Outer cover of a robotic mower. It floats on the chassis, which senses its movement. Datum: ground under the drive axle; x sideways, y rearward, z up, in mm.

- Four rubber sockets, grooved for a 16 hole in a 2.8 web, at (±78, −85) and (±75, 232), z 203.
- Moves 8 level and 6 up. Clears wheels of 208 (axle z 104, x 141 to 170) and a buffer 26 across at (0, −95), up to z 196.
- The chassis deck, at z 200, shows between y 45 and 311; it is 150 wide in front and narrows to 97 behind y 215.
- Magnets 10 × 3 at (0, −95, 201.8) and (−67, 266, 190).
- Panel fixings: (±42, −116, 190), (±98, 25, 214), (±130, 205, 190), (±84, 292, 190).
- Tail-skirt fixings, facing rearward: (±141, 236, 130), (±112, 312, 146), (±45, 350, 153).
- When carried, two arms at (±58.5, 294), underside z 200, take 55 N together.
- Sun, rain, hose. 50,000 a year.

Sun and this volume point to injection-moulded ASA. A 3 mm wall and a single upward pull shape the rest.

The top is sunk into a deck at z 190, raised to 214 over the middle, so the panel's fixings have flat seats and the chassis deck comes up through one opening. Turrets lift the four socket webs to z 203. The dome over the buffer is about 42 mm inside, which leaves 8 mm all round a 26 mm buffer: the float, and no more.

The wheel arches are open at the sides and pass 8 mm over the tyres. Ledges beside the opening end at z 193.6, 6.4 mm under the carrying arms, so the 6 mm lift stays free before they take load.

The skirt's fixings are tongues with slots open at the bottom, which need no slides. Water on the deck leaves by five 6 mm drains. The middle one is drilled where the sprue stood, and removes its mark.

The model, in FreeCAD:

```python
"""Shell. The floating cover, with wheel arches and a sunken deck for the panel."""

import math
import FreeCAD as App
import Part
from FreeCAD import Vector

FLOAT, LIFT = 8, 6  # the shell's travel in a collision and when it is lifted
BODY_CREASES = [0, 0, 2.5, 9, 6, 2.5, 0, 1.5, 1.5, 0]  # side, side, shoulder, fender crest, valley, panel edge, crown, recess top, recess foot, middle
BODY = [
    (0, [(177, -110, 40), (176, -135, 40), (156, -161, 40), (139, -170, 40), (119, -177, 40), (105, -181, 40), (90, -185, 40), (76, -189, 40), (65, -191, 40), (31, -196, 40)]),
    (0, [(177, -104, 62), (175, -133, 75), (156, -159, 85), (139, -168, 88), (121, -175, 89), (104, -180, 88), (90, -183, 89), (76, -187, 88), (64, -189, 88), (30, -194, 88)]),
    (1.5, [(176, -99, 80), (173, -128, 101), (163, -144, 119), (140, -159, 130), (119, -168, 134), (100, -174, 136), (86, -180, 132), (73, -185, 120), (63, -188, 112), (31, -192, 111)]),
    (1.5, [(176, -96, 84), (173, -126, 106), (164, -141, 126), (140, -156, 138), (119, -165, 142), (99, -172, 142), (83, -177, 138), (71, -182, 125), (61, -184, 119), (30, -188, 118)]),
    (0, [(175, -88, 102), (173, -116, 129), (167, -126, 153), (146, -141, 163), (122, -157, 164), (101, -166, 163), (86, -171, 161), (72, -175, 159), (62, -177, 157), (31, -182, 156)]),
    (10, [(175, -74, 114), (173, -101, 148), (169, -105, 176), (147, -117, 190), (122, -137, 185), (102, -149, 183), (88, -154, 184), (74, -157, 184), (63, -159, 184), (30, -161, 184)]),
    (4, [(175, -64, 122), (175, -86, 160), (171, -88, 191), (146, -98, 207), (119, -117, 197), (99, -129, 196), (86, -135, 195), (74, -138, 195), (63, -139, 195), (30, -141, 195)]),
    (5, [(175, -54, 128), (175, -73, 171), (172, -72, 203), (146, -81, 220), (119, -97, 205), (95, -106, 212), (84, -112, 212), (72, -114, 214), (63, -115, 214), (30, -119, 215)]),
    (2, [(175, -48, 130), (176, -65, 176), (172, -63, 208), (148, -70, 226), (120, -85, 209), (96, -94, 217), (85, -99, 218), (72, -102, 219), (63, -105, 219), (29, -108, 221)]),
    (0, [(174, -42, 132), (176, -57, 180), (172, -55, 213), (148, -61, 231), (120, -76, 212), (96, -85, 220), (86, -90, 221), (77, -93, 222), (70, -96, 219), (30, -100, 220)]),
    (0, [(175, -25, 136), (176, -33, 187), (172, -32, 221), (148, -35, 240), (121, -44, 220), (100, -48, 228), (89, -49, 231), (77, -49, 234), (70, -50, 229), (30, -50, 233)]),
    (0, [(175, -14, 137), (175, -19, 189), (173, -18, 223), (148, -19, 243), (121, -26, 223), (101, -29, 231), (89, -31, 234), (76, -32, 237), (69, -35, 231), (29, -32, 235)]),
    (0, [(175, -5, 137), (174, -5, 189), (172, -5, 224), (147, -5, 244), (121, -11, 225), (102, -15, 232), (87, -18, 235), (63, -22, 240), (56, -24, 235), (30, -19, 236)]),
    (0, [(175, 10, 136), (174, 14, 188), (170, 16, 224), (147, 16, 243), (123, 13, 227), (104, 8, 234), (84, 5, 238), (62, 0, 242), (56, 1, 237), (30, 0, 238)]),
    (0, [(174, 40, 128), (173, 50, 177), (171, 54, 212), (150, 54, 233), (127, 52, 226), (108, 50, 235), (87, 50, 240), (62, 51, 244), (55, 51, 239), (30, 51, 240)]),
    (0, [(175, 75, 113), (173, 85, 155), (172, 90, 189), (157, 89, 212), (138, 87, 221), (114, 86, 236), (88, 87, 241), (63, 87, 244), (56, 87, 240), (31, 86, 240)]),
    (0, [(175, 105, 102), (174, 110, 144), (170, 113, 183), (160, 114, 202), (148, 115, 216), (124, 115, 236), (95, 115, 240), (65, 115, 244), (56, 115, 242), (31, 115, 243)]),
    (0, [(177, 144, 102), (174, 144, 143), (169, 145, 183), (160, 146, 198), (151, 146, 211), (131, 147, 234), (101, 147, 239), (71, 146, 242), (59, 146, 242), (31, 146, 243)]),
    (0, [(174, 193, 112), (168, 194, 149), (161, 194, 185), (153, 195, 196), (144, 195, 207), (127, 196, 230), (99, 196, 236), (74, 197, 238), (61, 196, 239), (31, 196, 239)]),
    (0, [(162, 237, 125), (157, 239, 157), (149, 244, 188), (141, 245, 197), (133, 246, 206), (119, 249, 223), (97, 250, 228), (74, 248, 231), (61, 250, 231), (32, 250, 232)]),
    (0, [(154, 261, 131), (145, 273, 163), (135, 282, 192), (127, 285, 198), (119, 287, 204), (105, 289, 216), (90, 290, 218), (73, 289, 221), (62, 288, 222), (30, 290, 223)]),
    (0, [(155, 271, 134), (137, 295, 165), (119, 310, 192), (111, 313, 197), (102, 317, 201), (88, 318, 209), (76, 318, 210), (63, 321, 211), (52, 321, 212), (26, 323, 214)]),
    (0, [(153, 277, 135), (131, 310, 162), (107, 330, 187), (98, 333, 193), (86, 337, 197), (74, 341, 199), (64, 343, 201), (54, 345, 202), (46, 345, 203), (23, 348, 204)]),
    (0, [(149, 283, 132), (130, 318, 152), (106, 342, 167), (96, 349, 170), (84, 356, 172), (73, 360, 173), (62, 363, 175), (53, 365, 175), (43, 367, 176), (22, 371, 178)]),
    (0, [(147, 287, 125), (129, 325, 125), (104, 350, 125), (94, 357, 125), (83, 364, 125), (72, 369, 125), (60, 374, 125), (50, 377, 125), (44, 378, 125), (22, 384, 125)]),
]
SHELL_WALL = 3
SEAM_Y, SEAM_Z, SEAM_SLOPE = 123, 111.5, 0.225  # where the skirt meets the shell
ARCH = [(-128, 55), (-126, 90), (-120, 125), (-98, 169), (-68, 195), (-38, 209), (2, 216), (45, 208), (74, 192), (96, 172), (114, 144), (SEAM_Y, SEAM_Z)]
ARCH_X = 122
NOSE_FOOT = 53
PANEL = [(45, -141, 150), (97, -131, 34), (110, -70, 200), (115, 10, 300), (114, 74, 70), (138, 121, 10), (150, 128, 6), (144, 190, 300), (130, 255, 200), (112, 303, 70), (58, 342, 110)]
GRIP = [(52, 327, 3), (52, 390, 3)]
DECK_Z, DECK_HIGH = 190, 214
DECK = [(-200, DECK_Z), (-58, DECK_Z), (-22, DECK_HIGH), (88, DECK_HIGH), (126, DECK_Z), (400, DECK_Z)]
DECK_OPENING = [(80, 40, 15), (86, 188, 15), (57, 216, 15), (56, 322, 20)]
POSTS = [(78, -85), (75, 232)]
BALL_Z = 203
TOWER_Y, BUFFER_D, DOME_Z = -95, 26, 201.8
REAR_TOWER, LOCK_LEDGE_X = (-67, 266), 58.5
SHELL_MAGNETS = [(0, TOWER_Y, DOME_Z), (*REAR_TOWER, DECK_Z)]
DRAIN_Y, DRAIN_D = 15, 6  # drilled where the sprue stood
NOSE_DRAINS = [(70, -122), (50, -66)]  # cored in the deck's low front part
PANEL_SCREWS = [(42, -116, DECK_Z), (98, 25, DECK_HIGH), (130, 205, DECK_Z), (84, 292, DECK_Z)]
SKIRT_SCREWS = [(141, 236, 130), (112, 312, 146), (45, 350, 153)]
WINDOW_X = 60
TOP_Z = 200
LOCK_AT = (37, 294)


def both(points):
    """Points and their mirror images in x."""
    return [(side * p[0], *p[1:]) for p in points for side in (1, -1)]


def whole(half):
    """A symmetric outline from its +x half."""
    return half + [(-p[0], *p[1:]) for p in half[::-1]]


def lean(height, draft):
    return abs(height) * math.tan(math.radians(draft))


def box(width, depth, radius, x=0, y=0):
    """The corners of a rounded rectangle."""
    return [(x + i * width / 2, y + j * depth / 2, radius) for i, j in ((1, -1), (1, 1), (-1, 1), (-1, -1))]


def outline(corners, inset=0, z=0):
    """A level wire round corners (x, y, radius), counter-clockwise, moved inward by inset."""
    points, bends = [Vector(x, y, z) for x, y, _ in corners], []
    for k, point in enumerate(points):
        a, b = (point - points[k - 1]).normalize(), (points[(k + 1) % len(points)] - point).normalize()
        turn, inward = math.atan2(a.cross(b).z, a.dot(b)), Vector(0, 0, 1).cross(a + b).normalize()
        point = point + inward * (inset / math.cos(turn / 2))
        radius = corners[k][2] and max(corners[k][2] - math.copysign(1, turn) * inset, 0.3)
        reach = radius * math.tan(abs(turn) / 2)
        bends.append((point - a * reach, point + inward * math.copysign(radius / math.cos(turn / 2) - radius, turn), point + b * reach))
    edges = []
    for before, (start, middle, end) in zip(bends[-1:] + bends, bends):
        edges.append(Part.makeLine(before[2], start))
        if (end - start).Length > 1e-6:
            edges.append(Part.Arc(start, middle, end).toShape())
    return Part.Wire(edges)


def pad(corners, z0, z1, draft=1.0, inset=0.0):
    """An outline raised from z0 to z1, narrowing by the draft."""
    return Part.makeLoft([outline(corners, inset, z0), outline(corners, inset + lean(z1 - z0, draft), z1)], True, True)


def turned(profile, x=0, y=0):
    """A profile of (radius, z) revolved about an upright axis."""
    wire = Part.makePolygon([Vector(x + r, y, z) for r, z in profile + profile[:1]])
    return Part.Face(wire).revolve(Vector(x, y, 0), Vector(0, 0, 1), 360)


def peg(d, z0, z1, x=0, y=0, draft=0.7):
    """A round of diameter d at z0, narrowing by the draft toward z1."""
    return Part.makeCone(d / 2, d / 2 - lean(z1 - z0, draft), z1 - z0, Vector(x, y, z0))


def rod(d, z0, z1, x=0, y=0):
    return Part.makeCylinder(d / 2, z1 - z0, Vector(x, y, z0))


def across(points, x0, x1):
    """A side view of (y, z), extruded along x."""
    wire = Part.makePolygon([Vector(x0, y, z) for y, z in points + points[:1]])
    return Part.Face(wire).extrude(Vector(x1 - x0, 0, 0))


def creased(points, radii):
    """Control points, with one more on each side of every crease."""
    out = []
    for k, (point, radius) in enumerate(zip(points, radii)):
        beside = lambda other: point + (other - point) * min(radius / (other - point).Length, 0.3)
        out += [beside(points[k - 1]), point, beside(points[k + 1])] if radius else [point]
    return out


def faired(points):
    """Points along the cubic B-spline of these control points, closer together at its ends."""
    spans = len(points) - 3
    knots, out = [0, 0, 0, *range(spans + 1), spans, spans, spans], []
    for t in [k + i / steps for k, steps in enumerate([14] + [3] * (spans - 2) + [14]) for i in range(steps)] + [spans]:
        k = min(int(t), spans - 1)
        near = points[k:k + 4]
        for level in (1, 2, 3):
            near = [a + (b - a) * ((t - knots[k + j + level]) / (knots[k + j + 4] - knots[k + j + level])) for j, (a, b) in enumerate(zip(near, near[1:]))]
        out.append(near[0])
    return out


def sunk(net, depth):
    """A net of points moved depth inward, mitred at its creases."""
    def normal(k, j):
        k, j = min(max(k, 0), len(net) - 2), min(max(j, 0), len(net[0]) - 2)
        return (net[k][j + 1] - net[k + 1][j]).cross(net[k + 1][j + 1] - net[k][j]).normalize()

    sums = [[normal(k, j) + normal(k - 1, j) + normal(k, j - 1) + normal(k - 1, j - 1) for j in range(len(row))] for k, row in enumerate(net)]
    return [[point + way * (4 * depth / way.dot(way)) for point, way in zip(*pair)] for pair in zip(net, sums)]


def skin(rows, creases, depth):
    """The solid lofted through the rows, or the room that lies depth inside it."""
    net = [[Vector(*p) for p in whole(points)] for _, points in rows]
    inner = sunk(net, depth)
    for k in (0, -1):
        first, last = net[k][0], net[k][len(net[k]) // 2]
        inner[k] = [Vector(p.x, p.y, first.z + (p.y - first.y) * (last.z - first.z) / (last.y - first.y)) for p in inner[k]]
    wires = []
    for section in zip(*(faired(creased(line, [radius for radius, _ in rows])) for line in zip(*inner))):
        poles = creased(section, creases + creases[::-1])
        spans = len(poles) - 3
        curve = Part.BSplineCurve()
        curve.buildFromPolesMultsKnots(poles, [4] + [1] * (spans - 1) + [4], [float(k) for k in range(spans + 1)], False, 3)
        wires.append(Part.Wire([curve.toShape(), Part.makeLine(poles[-1], poles[0])]))
    return Part.makeLoft(wires, True, False, False, 8)


def body(depth=0.0):
    return skin(BODY, BODY_CREASES, depth)


def seam(y):
    return SEAM_Z + SEAM_SLOPE * (y - SEAM_Y)


def under_shell():
    """All that lies below the shell's rim: under the nose, in the wheel arches on each side of the deck, and under the skirt's seam."""
    def at(y, z):
        return Vector(-260, y, z)

    corner = at(ARCH[0][0] - 17, NOSE_FOOT + 1)
    nose = Part.BezierCurve()
    nose.setPoles([corner, at(ARCH[0][0] - 1, NOSE_FOOT + 1.5), at(ARCH[0][0], 68)])
    arch = Part.BSplineCurve()
    arch.interpolate([at(ARCH[0][0], 68)] + [at(*p) for p in ARCH[1:]])
    rest = Part.makePolygon([at(*ARCH[-1]), at(440, seam(440)), at(440, -10), at(-260, -10), at(-260, NOSE_FOOT - 5), corner])
    side = Part.Face(Part.Wire([nose.toShape(), arch.toShape(), *rest.Edges]))
    return side.extrude(Vector(520, 0, 0)).cut(Part.makeBox(2 * ARCH_X, 220, 240 - DECK_Z, Vector(-ARCH_X, -110, DECK_Z - 10)))


def tray(grow=0.0):
    """The recess in which the panel lies, with the grip at the tail."""
    walls = pad(whole(PANEL), 180, 260, -1.5, 0.8 - grow).fuse(pad(whole(GRIP), 180, 260, -14, 3.5 - grow))
    return walls.common(across([(y, z - grow) for y, z in DECK] + [(400, 270), (-200, 270)], -200, 200))


def rib(a, b, thick, root, top):
    """A wall from point a to point b, thick at its top."""
    a, b = Vector(*a), Vector(*b)
    wall = pad(box((b - a).Length, thick, 0), root, top, 0.6, -lean(top - root, 0.6))
    wall.Placement = App.Placement((a + b) / 2, App.Rotation(Vector(0, 0, 1), math.degrees(math.atan2((b - a).y, (b - a).x))))
    return wall


def skirt_tab(x, y, z, outward, foot):
    """A slotted tab under the shell, against which a boss of the skirt is screwed."""
    side = math.copysign(1, x)
    return pad(box(13 + outward, 2.4, 0, x + side * outward / 2, y - 1.2), foot, 215, -0.5, -lean(foot - z, 0.5) * math.copysign(1, foot - z))


def shell_form():
    """The shell's outside as one solid, with the turrets of the posts, the dome over the bump buffer, the magnets' pockets, the locks' ledges and the grip's lip."""
    turrets = [turned([(0, DECK_Z - 1), (16.8, DECK_Z - 1), (15.6, BALL_Z + 1.4), (0, BALL_Z + 1.4)], x, y) for x, y in both(POSTS)]
    dome = turned([(0, DECK_Z - 1), (24, DECK_Z - 1), (23.6, DOME_Z), (0, DOME_Z)], 0, TOWER_Y)
    pockets = [turned([(5.08, z - 1), (7.1, z - 1), (7, z + 3), (5.08, z + 3)], x, y) for x, y, z in SHELL_MAGNETS]
    ledges = [rib((x, y - 15), (x, y + 14), 2.2, DECK_Z - 1, TOP_Z - LIFT - 0.4) for x, y in both([(LOCK_LEDGE_X, LOCK_AT[1])])]
    lip = rib((-54, GRIP[0][1] + 1), (54, GRIP[0][1] + 1), 2, DECK_Z - 1, 200)
    return body().cut(tray()).fuse([*turrets, dome, *pockets, *ledges, lip])


def shell_room():
    under = DECK_Z - SHELL_WALL
    tabs = [skirt_tab(x, y, z, 40 if abs(x) > WINDOW_X else 0, seam(y) + 2) for x, y, z in both(SKIRT_SCREWS)]
    seats = [turned([(0, under - 1), (14.2, under - 1), (12.9, BALL_Z - 1.4), (0, BALL_Z - 1.4)], x, y) for x, y in both(POSTS)]
    return body(SHELL_WALL).cut([tray(SHELL_WALL), *tabs]).fuse([*seats, peg(BUFFER_D + 2 * FLOAT + 0.2, under - 1, 199, 0, TOWER_Y)])


def shell_windows():
    holes = [rod(4, z - 4, z + 1, x, y) for x, y, z in both(PANEL_SCREWS)] + [rod(16, BALL_Z - 2, BALL_Z + 2, x, y) for x, y in both(POSTS)]
    drains = [peg(DRAIN_D, DECK_Z - SHELL_WALL - 1, DECK_Z + 1, x, y, -1) for x, y in both(NOSE_DRAINS)]
    return [*holes, *drains, pad(whole(DECK_OPENING), 180, 220, -1)]


def shell_tongues():
    return [skirt_tab(x, y, z, 0, z - 6).common(rod(60, z - 7, seam(y) + 4, x, y)).cut(pad(box(3.8, 8, 0, x, y), z - 7, z + 1.9)) for x, y, z in both(SKIRT_SCREWS)]


form, room, tongues = shell_form(), shell_room(), shell_tongues()
part = form.cut([under_shell(), *shell_windows()])
part = part.cut(room)
part = part.fuse(tongues)
part = part.cut(rod(DRAIN_D, DECK_HIGH - SHELL_WALL - 1, DECK_HIGH + 1, 0, DRAIN_Y))

result = part.removeSplitter()
Part.show(result)
```
